A hand-held cutter plunges a 100 mm blade into a board's edge. The base stays against the wood while a carriage with motor and blade slides 24.4 mm forward in it. x runs back from the front, y from the centre, z up from the sole; a separate cover fills z 0 to 9.5.

- Blade 4 mm thick, mid-plane z 9.5, centre x 54 at rest. Its 30 mm flange reaches z 18, and the spindle's 15 mm collar, which comes in from above, z 18.4; a 10 mm spindle goes on to the carriage at z 22.
- Two 10 mm guide rods, x 13 to 125, y ±37, z 31. The resting carriage ends at x 117.
- Return springs hook on at x 120.5, y ±19.5, 18 N each.
- Fence plate on 4 mm pins at x 4, z 23.5, tilting 0 to 90°; an M6 clamp bolt at x 16.4, z 61.5 holds its quadrant, 54 mm in radius, against a face at y -56.
- Depth dial on an M5 screw, y 42, z 57.5, facing back at x 21.
- Chip port 23 mm, x 100, y 64, for a nozzle with a 3 mm key.
- Two sprung 4 mm balls click into the fence plate and the dial: one in the clamp face at x 16.9, z 71.8, one in the dial's face at y 42, z 50.
- Rear cap on two M4 screws, y ±10, z 20.5; it keeps the rods in. Cover on four M4 screws, x 8.5, y ±52.5 and x 116, y ±47.
- Rubber pad 80 x 4 x 2 mm in the front face, 0.5 mm proud of it and 0.4 mm ahead of the fence plate's.
- Loads: 150 N push, 100 N on the fence.
- 40,000 a year.

Rods, hinge, clamp and depth stop must keep their places to each other under load, so one stiff piece carries them all: die-cast A380. The joint at z 9.5 and the front face are milled, and the holes are then drilled in a jig that locates on those two faces and stops against one side.

The deck is 2.5 mm thick and starts at z 13, 1.5 mm above the blade. A raised hood clears the flange by 1 mm above and, at full plunge, by 0.7 mm in front; the spindle's collar passes 0.6 mm under it. A slot about 11 mm wide lets the spindle travel. The mouth is an open notch in the joint face, so it needs no slide.

The rod holes are reamed from behind, through the rear posts into the front ones. The front posts are hollow, which avoids a lump of metal, and the rods end against their front walls. The rear posts also stop the carriage at x 117.

The clamp cheek and dial post stand up from the deck. Slides core the cheek's side and the dial's face, leaving little to drill.

CAD program (CadQuery, mm):

```python
"""Base; x = 0 is the fence plate's face, 0.1 mm ahead of the base's own."""

import math
import cadquery as cq

DRAFT, WALL, STOCK = 1.5, 2.5, 0.5
BLADE_Z, DECK_Z, CHAMBER_Z, HOOD_Z, FACE_X = 9.5, 15.5, 13, 19, 0.1
BASE_L, BASE_Y, RECESS_Y, MOUTH_Y = 127, 58.8, 55.5, 45
BLADE_D = 100
PAD_L, PAD_W, PAD_T, PAD_Z, PAD_PROUD = 80, 4, 2, 15.5, 0.4  # the rubber meets the wood first
DEPTHS = (20, 8, 10, 12.3, 13, 14.7)  # maximum, biscuits 0, 10 and 20, S, D
SPINDLE_X = 54
STROKE = SPINDLE_X - BLADE_D / 2 + PAD_PROUD + max(DEPTHS)
WAIST_D = 10
ROD_Y = 37
ROD_Z = 31
ROD_D = 10
ROD_X = 13
BUSH_L = 8
LUG_X = (47, 109)
SPRING_X = (49.5, 120.5)
SPRING_Y = 19.5
SPRING_Z = 25.7
PORT = (100, 64)
PORT_D = 23
PORT_Z = 22
KEY_W = 3
KEY_Z = 18
COVER_SCREWS = [(x, s * y) for x, y in ((8.5, 52.5), (116, 47)) for s in (-1, 1)]
CAP_SCREW_Y = 10
CAP_SCREW_Z = 20.5
POST_END = 123
RIB_X = 110
SKIRT_Z = 22
TAIL_X = LUG_X[1] + BUSH_L
DIAL_X = 21.2
DIAL_Y = 42
DIAL_Z = 57.5
STEP_R = 7.5
TRIM_Z = DIAL_Z - STEP_R
BALL_D = 4
DETENT_DEPTH = 7.7
PIVOT = (4, 23.5)
PLATE_Y = 58
HINGE_Y = 48
QUAD_Y = 56
QUAD_R = 54
SLOT_R = 40
CLAMP_ANGLE = 18
DETENT_R, DETENT_ANGLE, STOP_ANGLES = 50, 15, (0, 45, 90)  # stop holes in the fence plate; the base's ball sits at the first
SIDES = (-1, 1)


def at_x(x):
    return cq.Plane.named("YZ", (x, 0, 0))


def at_z(z):
    return cq.Plane.named("XY", (0, 0, z))


def at_y(y):
    """The x-z plane at y; it faces the near side."""
    return cq.Plane.named("XZ", (0, y, 0))


def polar(r, angle, centre=(0, 0)):
    return centre[0] + r * math.cos(math.radians(angle)), centre[1] + r * math.sin(math.radians(angle))


def rise(length, angle=DRAFT):
    return length * math.tan(math.radians(angle))


CLAMP = polar(SLOT_R, 90 - CLAMP_ANGLE, PIVOT)
DETENTS = [polar(DETENT_R, 90 - DETENT_ANGLE - a, PIVOT) for a in STOP_ANGLES]


def rect(u0, u1, v0, v1):
    return [(u0, v0), (u1, v0), (u1, v1), (u0, v1)]


def polygon_face(points):
    return cq.Face.makeFromWires(cq.Wire.makePolygon(points, close=True))


def prism(plane, points, depth, draft=0, r=0):
    """An outline of corners (u, v) or (u, v, radius), extruded from the plane; it narrows by the draft."""
    corners = [(*p, r)[:3] for p in points]
    if sum(a[0] * b[1] - b[0] * a[1] for a, b in zip(corners, corners[1:] + corners[:1])) < 0:
        corners.reverse()  # counterclockwise
    up = cq.Vector(0, 0, depth)
    levels = ((cq.Vector(0, 0, 0), 0), (up, rise(abs(depth), draft)))
    rings = ([], [])  # start, middle and end of each corner, at the plane and at the far end
    faces = []
    for before, (u, v, radius), after in zip(corners[-1:] + corners[:-1], corners, corners[1:] + corners[:1]):
        tip = cq.Vector(u, v, 0)
        a = (tip - cq.Vector(before[0], before[1], 0)).normalized()
        b = (cq.Vector(after[0], after[1], 0) - tip).normalized()
        na, nb = cq.Vector(-a.y, a.x, 0), cq.Vector(-b.y, b.x, 0)  # into the outline
        miter = (na + nb) * (1 / (1 + na.dot(nb)))
        turn = math.atan2(a.x * b.y - a.y * b.x, a.dot(b))
        side = math.copysign(1, turn)
        centre = tip + miter * (side * radius)
        for ring, (lift, inset) in zip(rings, levels):
            if radius:
                reach = side * radius - inset
                ring.append([centre - n * reach + lift for n in (na, (na + nb).normalized(), nb)])
            else:
                ring.append([tip + miter * inset + lift] * 3)
        if radius:
            section = polygon_face([centre, rings[0][-1][0], rings[1][-1][0], centre + up])
            wedge = cq.Solid.revolve(section, math.degrees(abs(turn)), centre, centre + cq.Vector(0, 0, side))
            faces += [f for f in wedge.Faces() if f.geomType() != "PLANE"]
    low, high = rings
    for i in range(len(corners)):
        faces.append(polygon_face([low[i - 1][2], low[i][0], high[i][0], high[i - 1][2]]))
    for ring in rings:
        edges = []
        for i, (start, middle, end) in enumerate(ring):
            edges.append(cq.Edge.makeLine(ring[i - 1][2], start))
            if corners[i][2]:
                edges.append(cq.Edge.makeThreePointArc(start, middle, end))
        faces.append(cq.Face.makeFromWires(cq.Wire.assembleEdges(edges)))
    solid = cq.Solid.makeSolid(cq.Shell.makeShell(faces))
    return cq.Workplane(obj=solid.moved(cq.Location(plane)))


def cone(plane, at, d, depth, draft):
    length = abs(depth)
    along = plane.zDir * math.copysign(1, depth)
    return cq.Workplane(obj=cq.Solid.makeCone(d / 2, d / 2 - rise(length, draft), length, plane.toWorldCoords(at), along))


PITCH = {3: 0.5, 4: 0.7, 5: 0.8, 6: 1, 8: 1.25, 10: 1.25}


def hole(at, along, d, depth, **more):
    return {"at": at, "along": along, "d": d, "depth": depth, **more}


def tapped(at, along, size, length):
    return hole(at, along, size - PITCH[size], length + 1.6 * PITCH[size], tap=size, tap_depth=length)


def drill(part, holes):
    """Drilled, reamed and tapped holes."""
    for h in holes:
        plane, r, depth = cq.Plane(h["at"], normal=h["along"]), h["d"] / 2, h["depth"]
        wide, long = (h["tap"] / 2, h["tap_depth"]) if "tap" in h else (h.get("ream", h["d"]) / 2, depth)
        bit = cq.Workplane("XZ").polyline([(0, 0), (r, 0), (r, depth), (0, depth + 0.6 * r)]).close().revolve(360, (0, 0, 0), (0, 1, 0))
        part = part.cut(cq.Workplane(obj=bit.val().moved(cq.Location(plane))))
        if wide > r:
            part = part.cut(cq.Workplane(obj=cq.Solid.makeCylinder(wide, long, cq.Vector(*h["at"]), cq.Vector(*h["along"]))))
    return part


PARTING_Z, CAST_X = BLADE_Z - STOCK, FACE_X - STOCK
SOLE = [(CAST_X, -BASE_Y), (15.5, -BASE_Y), (18, -RECESS_Y), (61, -RECESS_Y), (63, -BASE_Y), (BASE_L, -BASE_Y, 3), (BASE_L, BASE_Y, 3), (115.5, BASE_Y, 2), (115.5, 79.5, 14), (88, 79.5, 14), (60, BASE_Y, 20), (CAST_X, BASE_Y)]
CHAMBER = [(3.3, -47, 1), (11, -48, 2), (15, -52.7, 2), (107, -52.7, 52), (107, 38, 6), (112.5, 58, 6), (112.5, 76.5, 11), (89, 76.5, 11), (59, 52.7, 20), (15, 52.7, 2), (11, 48, 2), (3.3, 47, 1)]
BASE_HOLES = [
    *[hole((POST_END + 0.3, s * ROD_Y, ROD_Z), (-1, 0, 0), ROD_D - 0.15, POST_END - ROD_X - 3, ream=ROD_D + 0.03) for s in SIDES],
    *[hole((PIVOT[0], s * PLATE_Y, PIVOT[1]), (0, -s, 0), 3.8, 11.5, ream=4.04) for s in SIDES],
    *[hole((POST_END + 0.1, s * SPRING_Y, SPRING_Z - 2.5), (-1, 0, 0), 2.5, 3.5) for s in SIDES],  # eyes of the return springs
    *[tapped((x, y, BLADE_Z), (0, 0, 1), 4, 7.7) for x, y in COVER_SCREWS],
    *[tapped((POST_END + 0.1, s * CAP_SCREW_Y, CAP_SCREW_Z), (-1, 0, 0), 4, 11) for s in SIDES],
    tapped((CLAMP[0], -QUAD_Y, CLAMP[1]), (0, 1, 0), 6, 14.5),
    tapped((DIAL_X - 0.2, DIAL_Y, DIAL_Z), (-1, 0, 0), 5, 12),
    hole((DETENTS[0][0], -QUAD_Y, DETENTS[0][1]), (0, 1, 0), BALL_D + 0.2, DETENT_DEPTH),
    hole((DIAL_X - 0.2, DIAL_Y, TRIM_Z), (-1, 0, 0), BALL_D + 0.2, DETENT_DEPTH - 0.2)]


def post_cores():  # the front posts are hollow; the rods end against their front walls
    seam, front = at_z(PARTING_Z), ROD_X - rise(ROD_Z + ROD_D / 2 - PARTING_Z, 1)
    return [prism(seam, rect(front, 17.6, s * 31, s * 47.6), 27.8, 1, 0.8) for s in SIDES] + [cone(seam, at, 3.1, 9.3, 1) for at in COVER_SCREWS]


def cheek_cores():
    return [prism(at_y(-QUAD_Y), [(14, 17), (37, 17), (29, 54), (14, 54)], -4.5, 3, 2), cone(at_y(-QUAD_Y), CLAMP, 4.6, -13.5, 2), cone(at_y(-QUAD_Y), DETENTS[0], 3.5, -7, 2)]


def dial_cores():
    return [cone(at_x(DIAL_X), (DIAL_Y, z), 3.5, -7, 2) for z in (DIAL_Z, TRIM_Z)] + [prism(at_x(DIAL_X + 1), rect(DIAL_Y - 2.4, DIAL_Y + 2.4, 39.8, 45.6), -8.5, 2, 1)]


def base_casting():
    seam, deck = at_z(PARTING_Z), at_z(DECK_Z)
    p = (
        prism(seam, SOLE, DECK_Z - PARTING_Z, DRAFT)
        .cut(prism(at_x(55), [(-BASE_Y - 1, 11.5), (-BASE_Y + 3.2, 15.7), (-BASE_Y - 1, 15.7)], 80))  # chamfered rim
        .cut(prism(at_y(60), [(BASE_L + 1, 11.5), (BASE_L - 3.2, 15.7), (BASE_L + 1, 15.7)], 120))
        .union(prism(seam, rect(CAST_X, 4.5, -50, 50), 8.5, DRAFT))  # front wall
        .union(prism(deck, rect(10.5, 74, -21, 21), HOOD_Z + 2.3 - DECK_Z, 10, 8))  # hood over the inner flange
    )
    for s in SIDES:
        p = p.union(prism(seam, rect(CAST_X, 15.5, s * (HINGE_Y - 0.2), s * BASE_Y), 9, DRAFT))
        lug = prism(at_z(18), rect(0.55, 7.5, s * (HINGE_Y + 0.15), s * PLATE_Y), 9, DRAFT)  # hinge lug
        p = p.union(lug.intersect(prism(at_y(60), [(0.5, 17), (7.5, 17), (7.5, 26.9, 3.4), (0.5, 26.9, 3.4)], 120)))
        p = p.union(prism(deck, rect(6, 14, s * 49, s * 55.7), 6, DRAFT))
        p = p.union(prism(deck, rect(10.2, 22.3, s * 28.8, s * 50), 23.5, 1, 1.5))  # rod posts
        post = prism(deck, rect(TAIL_X - rise(SKIRT_Z - DECK_Z, 1), POST_END + 0.3, s * 29, s * 45.1), 23, 1, 1.5)  # stops the carriage
        p = p.union(post.cut(prism(at_x(114), [(s * 42, 39), (s * 46, 33), (s * 46, 39)], 11)))
        p = p.union(prism(deck, rect(SPRING_X[1] - 0.1, POST_END + 0.1, s * (CAP_SCREW_Y + 2), s * (SPRING_Y + 4.5)), 12, 1, 0.8))  # takes the spring's hook
        p = p.union(prism(deck, rect(108.5, POST_END + 0.1, s * (CAP_SCREW_Y - 3.7), s * (CAP_SCREW_Y + 3.7)), 8.8, DRAFT, 1))
        rib = prism(deck, rect(RIB_X, 123.7, s * 45.7, s * 50.7), 14, DRAFT).union(prism(deck, rect(TAIL_X + 0.4, 123.2, s * 43, s * 48), 14, DRAFT))
        p = p.union(rib.cut(prism(at_y(60), [(RIB_X, 29.6), (128, 18), (128, 30)], 120)))
    for at in COVER_SCREWS[2:]:
        p = p.union(cone(deck, at, 6.4, 5, DRAFT))  # closes the rear cover screws' holes
    cheek = cq.Solid.makeLoft([cq.Wire.makePolygon([cq.Vector(x, y, z) for x, y in rect(x0, x1, 0.02 - QUAD_Y, y1)], close=True) for x0, x1, y1, z in ((10.2, 42, -48, 14), (11.5, 29, -49.2, 79))], True)
    p = (
        p.union(cq.Workplane(obj=cheek))  # clamp cheek
        .union(prism(deck, rect(9.3, 13.6, -55, -42), 61, 1))
        .union(prism(deck, rect(10.4, 22.1, -52, -42.9), 64, 1))  # takes the clamp bolt's thread and the detent
        .cut(prism(at_y(-40), [(9, 79.3), (31, 73.5), (31, 81), (9, 81)], 20))
        .cut(prism(at_y(-40), [polar(r, 90 - CLAMP_ANGLE + a, PIVOT) for r, a in ((QUAD_R, 0), (57, -1.4), (57, 1.4))], 17))  # index, above the quadrant's rim
        .union(prism(deck, rect(10.4, 22.2, DIAL_Y - 5, DIAL_Y + 5), 48, 1, 1.5))  # dial post
        .cut(prism(at_x(DIAL_X - 0.2), rect(30, 55, 45, 70), 5))
        .union(cone(deck, PORT, PORT_D + 5.6, PORT_Z - DECK_Z, DRAFT))
        .cut(prism(seam, CHAMBER, CHAMBER_Z - PARTING_Z, 3))
    )
    for core in post_cores() + cheek_cores() + dial_cores():
        p = p.cut(core)
    slot = WAIST_D / 2 + 0.6
    return (
        p.cut(prism(at_z(CHAMBER_Z), rect(13, 71.5, -18.5, 18.5), HOOD_Z - CHAMBER_Z, 10, 6))
        .cut(prism(at_z(HOOD_Z - 1), rect(SPINDLE_X - STROKE - slot, SPINDLE_X + slot, -slot, slot), 4, 3, slot - 0.1))
        .cut(cone(at_z(HOOD_Z - 1), (SPINDLE_X, 0), 16.5, 4, 3))  # lets the spindle's collar in
        .cut(cone(at_z(PORT_Z), PORT, PORT_D, CHAMBER_Z - PORT_Z, DRAFT))
        .cut(prism(at_z(KEY_Z - 0.2), rect(PORT[0], PORT[0] + 14.6, PORT[1] - KEY_W / 2 - 0.05, PORT[1] + KEY_W / 2 + 0.05), 6, -1))  # keys the nozzle
        .cut(prism(seam, rect(-1, 5, -MOUTH_Y, MOUTH_Y), WALL + STOCK, 3))
        .cut(prism(at_z(PAD_Z + PAD_W / 2 + 0.5), rect(-1, PAD_T - PAD_PROUD + 0.08, -PAD_L / 2 - 0.3, PAD_L / 2 + 0.3), -PAD_W - 0.5, 1))  # seat of the pad
    )


milled = base_casting().intersect(prism(at_z(BLADE_Z), rect(FACE_X, 130, -90, 90), 90))  # seam and front are milled

result = drill(milled, BASE_HOLES)
```
